- One of two upright guides for a plate that is lifted by hand to put a leaf under it.
- Below: a reamed seat of 9.00 through a 12 thick polycarbonate top plate, whose upper face is the datum. The underside can be reached.
- The lifted plate is 12 thick and has a PTFE-lined bush of 12 length, with a bore between 12.02 and 12.10, measured beforehand.
- Down, possibly on a leaf of 0.5, the plate must be centred within 0.025. It must rise 15 and then meet a stop that can be taken off.
- People lift it by one edge; it must not lock.
- Load: hand forces only. Sap and damp.
- Two per instrument, so six a year.

A close cylinder would centre the plate, but lock as soon as someone lifts one edge. So the close fit is confined to a ball-shaped land, centred 2.5 mm above the foot. It is turned 0.03 to 0.05 under the measured bush, 11.99 for the smallest, which keeps the plate within 0.025. Above it the shank is 11.4, where a lifted plate can tilt by about 3°.

The shank is 27 long: 12 of plate and 15 of lift. An M6 bolt and washer on top form the stop.

Below, a spigot of 9.04 is pressed into the seat. It is 11 long in a 12 mm plate, so a bolt and washer from below pull the shoulder down tight.

Stainless 303 turns well and stands damp. Spigot, shoulder and ball are cut in one chucking, so that they share an axis.

The model, in FreeCAD:

```python
"""Guide post. Its spigot stands in a reamed seat. The ball centres the plate that is down, and lets it tilt on a leaf; the shank leaves it free to rise."""

import math
import FreeCAD as App
import Part
from FreeCAD import Vector

PLATE = 12
LEAF_LIFT = 15
POST_D = 11.4
POST_L = PLATE + LEAF_LIFT
POST_HOLE = 12.02
POST_PLAY = 0.03
POST_BALL_Z = 2.5
POST_BALL_D = POST_HOLE - POST_PLAY
POST_BALL_HALF = math.sqrt(POST_BALL_D**2 - POST_D**2) / 2
SPIGOT_D = 9.04
SPIGOT_L = 11
POST_TAP = 14
TAP_DRILL = {3: 2.5, 4: 3.3, 5: 4.2, 6: 5}
EDGE = 0.3  # broken edges and lead-ins


r, low, high = POST_D / 2, POST_BALL_Z - POST_BALL_HALF, POST_BALL_Z + POST_BALL_HALF
outline = Part.makePolygon([
    Vector(r, 0, high),
    Vector(r, 0, POST_L - EDGE),
    Vector(r - EDGE, 0, POST_L),
    Vector(0, 0, POST_L),
    Vector(0, 0, -SPIGOT_L),
    Vector(SPIGOT_D / 2 - EDGE, 0, -SPIGOT_L),
    Vector(SPIGOT_D / 2, 0, -SPIGOT_L + EDGE),
    Vector(SPIGOT_D / 2, 0, 0),
    Vector(r, 0, 0),
    Vector(r, 0, low),
])
ball = Part.Arc(Vector(r, 0, low), Vector(POST_BALL_D / 2, 0, POST_BALL_Z), Vector(r, 0, high)).toShape()
profile = Part.Face(Part.Wire(outline.Edges + [ball]))
post = profile.revolve(Vector(0, 0, 0), Vector(0, 0, 1), 360)

post = post.cut(Part.makeCylinder(TAP_DRILL[6] / 2, POST_L + SPIGOT_L + 2, Vector(0, 0, -SPIGOT_L - 1)))
for z in (POST_L - POST_TAP, -SPIGOT_L):
    post = post.cut(Part.makeCylinder(6 / 2, POST_TAP, Vector(0, 0, z)))

result = post.removeSplitter()
Part.show(result)
```
